The skeleton of a robotic hand that stands palm forward on a foot; 20 a year, indoors. Datum: centre of the foot's underside, x to the thumb, y back, z up, in mm.

- Four finger modules, 16.5 wide, backs at y 8.2; x 28.5, 9.5, −9.5, −28.5; knuckles z 148, 156, 146, 132. Below each knuckle: M3 screws at 32.7 and 47.7, keyed 12×2.4 plug at 55.5; the side wall ends at 53.8 toward the thumb and at 60.2 on the other side, the motor's rear shaft at 61.
- Servo 22.3×11.8×22, shaft down at (22, −2), base z 75.5, ears z 58.3, screws x 2.65 and 29.65.
- Thumb carrier's lug, 9 wide, z 79.4 to 83.1, turning 90° about that shaft on a 3×12 pin. The carrier's arm under the servo, z 45.7 to 49.9, turns with it and comes as near the wrist as x 12.8.
- Cover on 12 mm M3 spacers from y 6.6, at x 17.3, z 88.8 and x −25.9, z 60.4.
- Foot top z 41.6, 43×22.4; spigot 6×5×3 at y 5.5; M3 screws x ±8, y 3.
- 20 N at any fingertip, 84 above its knuckle.

Every finger is a long lever on this piece, so stiffness comes first. A 3 mm plate alone would be limber. The modules leave gaps, and I fill these with ribs 2.3 mm thick and up to 15 mm deep. Two run into a block above the servo, and a spine takes the bending on to the wrist. The third runs down to the wall at the heel. Room for one spacer cuts into the index finger's rib at its root, so a gusset 4.5 mm wide and 8.2 mm high leads round it.

It is printed in PETG on its outer face, so the layers run along the fingers and the seats face up.

The servo's housing opens toward the palm. Its roof is 3.5 mm thick, and a 2.4 mm ear stands above the lug, so the pin is held on both sides. Both holes are reamed in line to 3.1 mm, and the pin drops in from above. Keyed slots pass the motor plugs, and another hole passes the servo's lead. Two 4 mm holes in the wrist take heat-set inserts for the foot's screws.

The model, in build123d:

```python
"""Back plate."""

from build123d import *

UP = (Align.CENTER, Align.CENTER, Align.MIN)
CLEAR_D = 3.4
HEAD_BORE_D = 6
INSERT_D = 4
INSERT_L = 6
DOWEL_D = 3
LEAD_IN = 0.4
FIT = 0.2  # between printed pieces that are pushed together
FINGER_W = 16.5
BASE_R = 8
HOLDER_NECK, HOLDER_L, HOLDER_STEP = 14, 62, 1
MOTOR_Z = -28.5
MOUNT_Z = (-32.7, -47.7)
MOTOR_L = 28
SMALL_PITCH = 2
PLUG_T = 2.4
SOCKET_Z = MOTOR_Z - MOTOR_L + SMALL_PITCH / 2
PLUG_SLOT, PLUG_KEY = (13, 3.4), (1.6, 1.2)
PITCH, PALM_T = 19, 22.4
PALM_W = 3 * PITCH + FINGER_W
FRONT, BACK = -PALM_T / 2, PALM_T / 2
PLATE_T = 3
WALL = 2.5
SEAT_Y = BACK - PLATE_T
MODULE_Y = SEAT_Y - BASE_R
RIM_Y = MODULE_Y - BASE_R + HOLDER_STEP
RIB_HEIGHTS = (15, 15, 12)
RIB_STARTS = (88, 72, 51)
SPINE_W = 8
GUSSET_W, GUSSET_H = 4.5, HOLDER_L + SOCKET_Z + PLUG_SLOT[1] / 2  # at the index rib's root; a finger holder's wall ends short by that height
MIDDLE_TOP = 142
FINGERS = {"index": (1.5 * PITCH, MIDDLE_TOP - 8), "middle": (0.5 * PITCH, MIDDLE_TOP),
           "ring": (-0.5 * PITCH, MIDDLE_TOP - 10), "little": (-1.5 * PITCH, MIDDLE_TOP - 24)}  # x, and the cover's edge
HEEL_Z, HEEL_R = 49.3, 12
CUTOUT_X, CUTOUT_Z, CUTOUT_R, INDEX_CORNER_R = 12.4, 83.8, 3, 4
WRIST_W, WRIST_R, WRIST_END, WRIST_STEP = 43, 8, 15.7, 45.3
WRIST_SPLIT = FRONT + WRIST_R
WRIST_WEB_X = 26  # where the web behind the servo's horn meets the plate
SPACERS, SPACER_BOSS_D, SPACER_ROOM_D = ((17.3, 88.8), (-25.9, 60.4)), 10, 7
SPACER_L = 12
SPACER_STUD = 6
SPACER_Y = FRONT + SPACER_STUD - FIT
LEAD_HOLE_AT, LEAD_HOLE = (-13, 57.5), (4, 9)  # passes the servo's plug
STAND_H = 41.6
SPIGOT = (6, 5, 3)
SPIGOT_Y = 5.5
FIX_X = 8
FIX_Y = 3
SWING_X, SWING_Y = 22, -2
SERVO_L, SERVO_W, SERVO_H, SERVO_AX, SERVO_BASE = 22.3, 11.8, 22, 5.3, 75.5
SERVO_EAR_Z = 17.2
SERVO_EAR_T = 2
SERVO_HOLES = 27
SERVO_MID = SWING_X + SERVO_AX - SERVO_L / 2
HOUSING_L, HOUSING_TOP, HOUSING_R, HOUSING_GAP = 31.6, 79.1, 5, 6
TAPPING_PILOT = 1.7
EAR_SCREW_L = 6.5
LUG_W = 9
LUG_T = 3.7
LUG_GAP = 0.3
LUG_TOP = HOUSING_TOP + LUG_GAP + LUG_T
PIVOT_L, PIVOT_FIT, PIVOT_WAY, EAR_D, EAR_T = 12, 0.1, 5, 8, 2.4
EAR_TOP = LUG_TOP + LUG_GAP + EAR_T
PIVOT_RELIEF = SERVO_BASE + PIVOT_L + LUG_GAP - (FINGERS["index"][1] + HOLDER_NECK - HOLDER_L)  # how far a finger holder's side wall ends short, above that pin


def across(y):
    """A sketch plane seen from the palm side, at depth y; it extrudes toward -y."""
    return Plane.XZ.offset(-y)


def corners(sketch, *points):
    return [sketch.vertices().sort_by_distance((*p, 0))[0] for p in points]


def block(xs, ys, zs, mode=Mode.ADD):
    with Locations((sum(xs) / 2, sum(ys) / 2, sum(zs) / 2)):
        Box(abs(xs[1] - xs[0]), abs(ys[1] - ys[0]), abs(zs[1] - zs[0]), mode=mode)


def bore(at, way, d, depth, lead=LEAD_IN):
    """A hole with a chamfered mouth."""
    with Locations(Plane(at, z_dir=way)):
        Cylinder(d / 2, depth, align=UP, mode=Mode.SUBTRACT)
        if lead:
            Cone(d / 2 + lead, d / 2, lead, align=UP, mode=Mode.SUBTRACT)


def palm_outline(y, servo_side):
    """Stepped finger edge, heel and wrist; servo_side runs from the wrist's step up to the cut-out's top."""
    (_, index), (middle_x, middle), (ring_x, ring), (_, little) = FINGERS.values()
    left, right = -PALM_W / 2, PALM_W / 2
    steps = [(right, index), (middle_x + PITCH / 2, index), (middle_x + PITCH / 2, middle), (middle_x - PITCH / 2, middle),
             (middle_x - PITCH / 2, ring), (ring_x - PITCH / 2, ring), (ring_x - PITCH / 2, little), (left, little)]
    with BuildSketch(across(y)) as outline:
        Polygon((left, HEEL_Z), (-WRIST_W / 2, HEEL_Z), (-WRIST_W / 2, STAND_H), (WRIST_END, STAND_H), (WRIST_END, WRIST_STEP),
                (CUTOUT_X, WRIST_STEP), *servo_side, (right, CUTOUT_Z), *steps, align=None)
        fillet(corners(outline, (left, HEEL_Z)), HEEL_R)
        fillet(corners(outline, (right, CUTOUT_Z)), INDEX_CORNER_R)
        fillet(corners(outline, (WRIST_END, WRIST_STEP)), WALL)
        fillet(corners(outline, *servo_side[:2]), CUTOUT_R)
        fillet(corners(outline, *steps), 0.6)
    return outline.sketch


def round_wrist():
    """Gives the wrist the rounded plan of the stand's block."""
    with BuildSketch(Plane.XY.offset(STAND_H)) as waste:
        with Locations((-WRIST_W / 2, 0)):
            Rectangle(2 * WRIST_R, 2 * PALM_T)
        RectangleRounded(WRIST_W, PALM_T, WRIST_R, mode=Mode.SUBTRACT)
    extrude(waste.sketch, HEEL_Z - STAND_H, mode=Mode.SUBTRACT)


def heel_room(y, top, right):
    """The room inside the heel's wall."""
    left, low = WALL - PALM_W / 2, HEEL_Z + WALL
    with BuildSketch(across(y)) as room:
        Polygon((left, low), (0, low), (0, HEEL_Z), (right, HEEL_Z), (right, top), (left, top), align=None)
        fillet(corners(room, (left, low)), HEEL_R - WALL)
    return room.sketch


def rib_lines(starts):
    """x, start and end of the rib in each gap between two fingers, and the y at which the plate's rib ends."""
    seats = list(FINGERS.values())
    return [((x0 + x1) / 2, low, min(top0, top1) - WALL, SEAT_Y - height) for (x0, top0), (x1, top1), low, height in zip(seats, seats[1:], starts, RIB_HEIGHTS)]


left, right = SERVO_MID - HOUSING_L / 2, SERVO_MID + HOUSING_L / 2
ears, face = SERVO_BASE - SERVO_EAR_Z, SWING_Y - SERVO_W / 2
under_servo, ear = SERVO_BASE - SERVO_H, LUG_TOP + LUG_GAP
servo_side = [(CUTOUT_X, under_servo), (right, under_servo), (right, CUTOUT_Z)]
wall_top = FINGERS["little"][1] + HOLDER_NECK - HOLDER_L - FIT
with BuildPart() as plate:
    extrude(palm_outline(BACK, servo_side), BACK - RIM_Y)
    with BuildSketch(across(BACK)):
        Polygon((0, WRIST_STEP - WALL), (WRIST_END, WRIST_STEP - WALL), (WRIST_WEB_X, under_servo), (0, HOUSING_TOP), align=None)
    extrude(amount=PLATE_T)
    chamfer(plate.faces().sort_by(Axis.Y)[-1].edges(), LEAD_IN)
    # Heel wall and wrist stand on the plate; the cover brings the front of the wrist
    block((-PALM_W, PALM_W), (FRONT, SEAT_Y), (wall_top, 2 * MIDDLE_TOP), Mode.SUBTRACT)
    extrude(heel_room(SEAT_Y, wall_top, PALM_W), PALM_T, mode=Mode.SUBTRACT)
    block((-WRIST_W / 2, PALM_W), (FRONT, WRIST_SPLIT), (STAND_H, HEEL_Z), Mode.SUBTRACT)
    round_wrist()
    # Ribs between the finger seats carry their bending to a block on the servo housing, and a spine takes it down to the wrist
    for x, low, high, y in rib_lines(RIB_STARTS):
        block((x - (PITCH - FINGER_W) / 2, x + (PITCH - FINGER_W) / 2), (y, SEAT_Y), (low, high))
    block((-SPINE_W, left), (RIM_Y, SEAT_Y), (HEEL_Z, HOUSING_TOP))
    block((-SPINE_W, PITCH + (PITCH - FINGER_W) / 2), (RIM_Y, SEAT_Y), (HOUSING_TOP, MIDDLE_TOP + HOLDER_NECK - HOLDER_L))
    block((left, CUTOUT_X), (SWING_Y + (SERVO_W + FIT) / 2, SEAT_Y), (HEEL_Z, ears))
    # The carrier's lug turns between the housing's roof and an ear, which the cover hides
    block((CUTOUT_X, PALM_W), (FRONT, SWING_Y + LUG_W / 2 + LUG_GAP), (HOUSING_TOP, ear), Mode.SUBTRACT)
    block((CUTOUT_X, SWING_X + EAR_D), (SWING_Y + LUG_W / 2 + LUG_GAP, SEAT_Y), (HOUSING_TOP - HOUSING_R, EAR_TOP))
    with BuildSketch(Plane.XY.offset(ear)) as plan:
        Polygon((CUTOUT_X, SWING_Y - EAR_D / 2), (SWING_X + EAR_D / 2, SWING_Y - EAR_D / 2), (SWING_X + EAR_D / 2, SEAT_Y), (CUTOUT_X, SEAT_Y), align=None)
        fillet(corners(plan, (SWING_X + EAR_D / 2, SWING_Y - EAR_D / 2)), EAR_D / 2)
    extrude(amount=EAR_T)
    with BuildSketch(across(SEAT_Y)):
        with Locations(*SPACERS):
            Circle(SPACER_BOSS_D / 2)
    extrude(amount=SEAT_Y - SPACER_Y - SPACER_L)
    bore((SPACERS[0][0], RIM_Y, SPACERS[0][1]), (0, 1, 0), SPACER_ROOM_D, SPACER_Y + SPACER_L - RIM_Y)
    for x, top in FINGERS.values():
        knuckle = top + HOLDER_NECK
        block((x - (FINGER_W + FIT) / 2, x + (FINGER_W + FIT) / 2), (FRONT, SEAT_Y), (knuckle - HOLDER_L - FIT, knuckle), Mode.SUBTRACT)
        block((x - PLUG_SLOT[0] / 2, x + PLUG_SLOT[0] / 2), (SEAT_Y, BACK), (knuckle + SOCKET_Z - PLUG_SLOT[1] / 2, knuckle + SOCKET_Z + PLUG_SLOT[1] / 2), Mode.SUBTRACT)
        block((x - PLUG_KEY[0] / 2 - FIT, x + PLUG_KEY[0] / 2 + FIT), (SEAT_Y, BACK), (knuckle + SOCKET_Z, knuckle + SOCKET_Z + PLUG_T / 2 + PLUG_KEY[1] + FIT), Mode.SUBTRACT)
        for z in MOUNT_Z:
            bore((x, BACK, knuckle + z), (0, -1, 0), CLEAR_D, PLATE_T)
    # The heel wall runs on under the little finger holder's short side
    block((-PALM_W / 2, FINGERS["little"][0] - PLUG_SLOT[0] / 2), (RIM_Y, SEAT_Y), (wall_top, wall_top + PIVOT_RELIEF))
    # A gusset leads the index rib round the spacer's room into the block, and a corner wall shuts the side under the index holder
    (index_x, index_end), (middle_x, middle_end) = ((x, top + HOLDER_NECK - HOLDER_L - FIT) for x, top in (FINGERS["index"], FINGERS["middle"]))
    rib, inside, outside = middle_x + (FINGER_W + FIT) / 2, index_x + PLUG_SLOT[0] / 2, PALM_W / 2
    with BuildSketch(across(SEAT_Y)) as braces:
        Polygon((rib - GUSSET_W, middle_end), (rib, middle_end), (rib, middle_end + GUSSET_H), align=None)
        Polygon((SWING_X + EAR_D, CUTOUT_Z), (outside, CUTOUT_Z), (outside, index_end + GUSSET_H), (inside, index_end + GUSSET_H),
                (inside, index_end), (SWING_X + EAR_D, index_end), align=None)
        fillet(corners(braces, (outside, CUTOUT_Z)), INDEX_CORNER_R)
        fillet(corners(braces, (inside, index_end)), INDEX_CORNER_R / 2)
    extrude(amount=SEAT_Y - RIM_Y)
    for x, z in SPACERS:
        bore((x, BACK, z), (0, -1, 0), CLEAR_D, PALM_T)
    # Servo housing: open toward the palm, with a gap for the lead
    with BuildSketch(across(SEAT_Y)) as housing:
        Polygon((left, ears), (right, ears), (right, HOUSING_TOP), (left, HOUSING_TOP), align=None)
        fillet(corners(housing, (right, HOUSING_TOP)), HOUSING_R)
    extrude(amount=SEAT_Y - face)
    with BuildSketch(Plane.XY.offset(ears)) as corner:
        with Locations((right, face)):
            Rectangle(2 * CUTOUT_R, 2 * CUTOUT_R)
        with Locations((right - CUTOUT_R, face + CUTOUT_R)):
            Circle(CUTOUT_R, mode=Mode.SUBTRACT)
    extrude(amount=HOUSING_TOP - ears, mode=Mode.SUBTRACT)
    block((SERVO_MID - (SERVO_L + FIT) / 2, SERVO_MID + (SERVO_L + FIT) / 2), (FRONT, SWING_Y + (SERVO_W + FIT) / 2), (ears, SERVO_BASE + 0.1), Mode.SUBTRACT)
    block((SWING_X, right), (FRONT, SWING_Y + 2), (SERVO_BASE - HOUSING_GAP, SERVO_BASE - 0.5), Mode.SUBTRACT)
    for side in (-1, 1):
        bore((SERVO_MID + side * SERVO_HOLES / 2, SWING_Y, ears), (0, 0, 1), TAPPING_PILOT, EAR_SCREW_L, 0.3)
    # The pivot pin comes straight down past the index rib; the servo below it and the index holder above keep it in.
    # With cover and index finger off it is drawn out by its end, which frees carrier and servo
    bore((SWING_X, SWING_Y, EAR_TOP), (0, 0, 1), PIVOT_WAY, MIDDLE_TOP - ear, 0)
    for z in (EAR_TOP, HOUSING_TOP):
        bore((SWING_X, SWING_Y, z), (0, 0, -1), DOWEL_D + PIVOT_FIT, HOUSING_TOP - SERVO_BASE, 0.3)
    bore((SERVO_MID - SERVO_HOLES / 2, SWING_Y, STAND_H), (0, 0, 1), HEAD_BORE_D, ears - STAND_H - SERVO_EAR_T, 0)  # lets the driver through
    with BuildSketch(across(BACK)):
        with Locations(LEAD_HOLE_AT):
            RectangleRounded(*LEAD_HOLE, 1)
    extrude(amount=PLATE_T, mode=Mode.SUBTRACT)
    chamfer(plate.edges(Select.LAST).filter_by(Plane.XZ), LEAD_IN)
    # Socket for the stand's spigot, and holes for two M3 heat-set inserts
    with Locations((0, SPIGOT_Y, STAND_H)):
        Box(SPIGOT[0] + FIT, SPIGOT[1] + FIT, SPIGOT[2] + 0.4, align=UP, mode=Mode.SUBTRACT)
    for x in (-FIX_X, FIX_X):
        bore((x, FIX_Y, STAND_H), (0, 0, 1), INSERT_D, INSERT_L + 1, 0.3)

result = plate.part
```
